- Stops a solder reel from coming off the free end of its spindle when the machine shakes or someone knocks it.
- The spindle is a plain 10 mm bright bar, 86 mm long, rising 9° toward its free end.
- Reels weigh up to 0.5 kg, are up to 70 mm wide and have bores of 10.5 to 14 mm.
- The collar must fix anywhere along the bar, without a flat or groove in it, and come off with a simple hand tool for each reel change.
- Hands touch it at every change. Flux fumes are in the air.
- 1,200 a year.

The rising spindle already sends the reel back toward its root: 0.5 kg on 9° pulls about 0.8 N that way. The collar only has to resist knocks, so one M3 set screw on the plain bar is enough, and no flat is needed.

The outside diameter is 16 mm, 2 mm more than the largest reel bore, so even a reel that hangs off-centre stays caught on one side. The bore is 10.1 mm, which slides freely on the bar. Between them is a wall of 2.95 mm, nearly six turns of M3 thread.

At 8 mm long it leaves 78 mm of the spindle, enough for the widest reel.

I turn it from 303 bar, which cuts cleanly and needs no coating. The outer edges have 0.5 mm chamfers for the fingers.

CAD program (CadQuery, mm):

```python
"""Reel collar."""

import cadquery as cq

SPINDLE_D = 10

collar = (
    cq.Workplane("XY")
    .cylinder(8, 16 / 2)
    .faces("<Z or >Z")
    .chamfer(0.5)
    .faces(">Z")
    .workplane()
    .hole(SPINDLE_D + 0.1)
)
collar = collar.cut(cq.Workplane("XZ", origin=(0, 8, 0)).circle(3 / 2).extrude(8))

result = collar
```
